- Three of these carry a cable trough along the outside of a machine's steel wall.
- Datum: the wall's outer face, and the trough's underside.
- Wall: a hollow beam whose flat face runs from 38 mm above the trough's underside to 122 mm below it.
- Trough: 3 mm steel, 90 mm wide, from 2 to 92 mm off the wall. Its bottom is flat from 8 to 86 mm.
- Load: trough, energy chain and lines weigh about 10 kg. Take the whole 100 N on one arm, at the trough's middle, 47 mm out.
- Out of the spray, but damp and dusty. Needed: 60 a year.

Strength hardly matters here: 100 N at 47 mm is 4.7 N m. A 30 x 30 x 3 hollow section has a modulus of about 2.3 cm³, so it sees 2 MPa. What counts is a square foot to weld to the wall and a flat top to weld under the trough, and this section gives both.

The 3 mm wall matches the trough's sheet, so one weld setting suits both. The arm is 90 mm long: it supports the whole flat bottom and ends 2 mm short of the trough's outer side, so nothing sticks out to catch on.

It is one saw cut from S235 tube, with no holes, and is painted together with the wall.

CAD program (CadQuery, mm):

```python
"""Y trough arm. x runs outward from the wall's face; z = 0 is the tube's axis, 15 below the trough's underside."""

import cadquery as cq

ARM = 30
ARM_T = 3
Y_TROUGH_ARM_L = 90


def rounded(wide, high, r):
    return cq.Sketch().rect(wide, high).vertices().fillet(r).reset()


def prism(sketch, plane, start, end):
    return cq.Workplane(plane).workplane(offset=start).placeSketch(sketch).extrude(end - start)


def tube(wide, high, wall, plane, start, end):
    """Cold-formed hollow section, EN 10219."""
    outside = prism(rounded(wide, high, 2 * wall), plane, start, end)
    inside = prism(rounded(wide - 2 * wall, high - 2 * wall, wall), plane, start, end)
    return outside.cut(inside)


result = tube(ARM, ARM, ARM_T, "YZ", 0, Y_TROUGH_ARM_L)
```
